We need the part that carries the ball shooter of a competition robot on top of its ball lane.

Datum: X from the centre plane, Y rearward from the centre axle, Z up from the floor.
- Below: the lane's two sides end in flat flanges, X 97 to 125, Y 275 to 410, with their tops at Z 409. Each has M5 clearance holes at X 115, Y 295 and 390.
- Above: the shooter's two side plates stand on flanges with the same holes, and one more at Y 174, where nothing lies below.
- Balls of 178 mm rise through, and the flywheel dips in. The upper end of the ball ramp stands there too, X -96.5 to 96.5, Y 384 to 387. Keep X -96.5 to 96.5 clear from Y 150 to 395.
- On the right a moving belt passes at X -113.5 to -104.5, from Y 205 to 253.
- Load: about 3 kg, with knocks from collisions.
- Hands reach its edges.
- One a year.

Everything it joins is flat and at one level, so a flat plate does the job. It is 3 mm 5052-H32, laser-cut.

The clear space for ball and flywheel runs out at the front, which makes the plate a U. The opening is 194 mm wide. Behind it, a bridge from Y 412 to 436 ties the legs together and holds both sides of the shooter at their spacing.

Each leg is 55 mm wide. It runs forward to Y 155, past the end of the lane's flange, to carry the front screw at Y 174. All six holes are 5.5 mm, and the rear four clamp lane, plate and shooter with the same screws.

The belt gets an 18 x 70 mm slot, with about 10 mm free at each end. It leaves a strip of 5 mm beside the opening, the plate's weakest place.

The edges of both faces are broken on the router.

The model, in CadQuery:

```python
"""Shooter base."""

import cadquery as cq

THICK = 3
SIDES = (1, -1)  # left, right
CLEAR = {4: 4.5, 5: 5.5, 6: 6.6}
LANE_IN = 97
LANE_TOP = 409
LANE_FOOT_X = 115
LANE_LIP, LANE_LIP_BOLTS = (275, 410), (295, 390)
BASE_X = 152
BASE_FRONT = 155
BASE_REAR = 436
HOOD_TAB_Y = 174


def make_shooter_base():
    half = [(LANE_IN, LANE_LIP[1] + 2), (LANE_IN, BASE_FRONT), (BASE_X, BASE_FRONT), (BASE_X, BASE_REAR)]
    base = (
        cq.Workplane("XY", origin=(0, 0, LANE_TOP))
        .polyline(half + [(-x, y) for x, y in half[::-1]])
        .close()
        .extrude(THICK)
        .edges("|Z exc (<X or >X)")
        .fillet(2)
        .edges("|Z and (<X or >X)")
        .fillet(12)
        .faces(">Z")
        .workplane(origin=(0, 0, 0))
        .pushPoints([(s * LANE_FOOT_X, y) for s in SIDES for y in (HOOD_TAB_Y, *LANE_LIP_BOLTS)])
        .hole(CLEAR[5])
    )
    # for the belt
    slot = (
        cq.Workplane("XY", origin=(-111, 229, LANE_TOP))
        .rect(18, 70)
        .extrude(THICK)
        .edges("|Z")
        .fillet(3)
    )
    return base.cut(slot)


result = make_shooter_base()
```
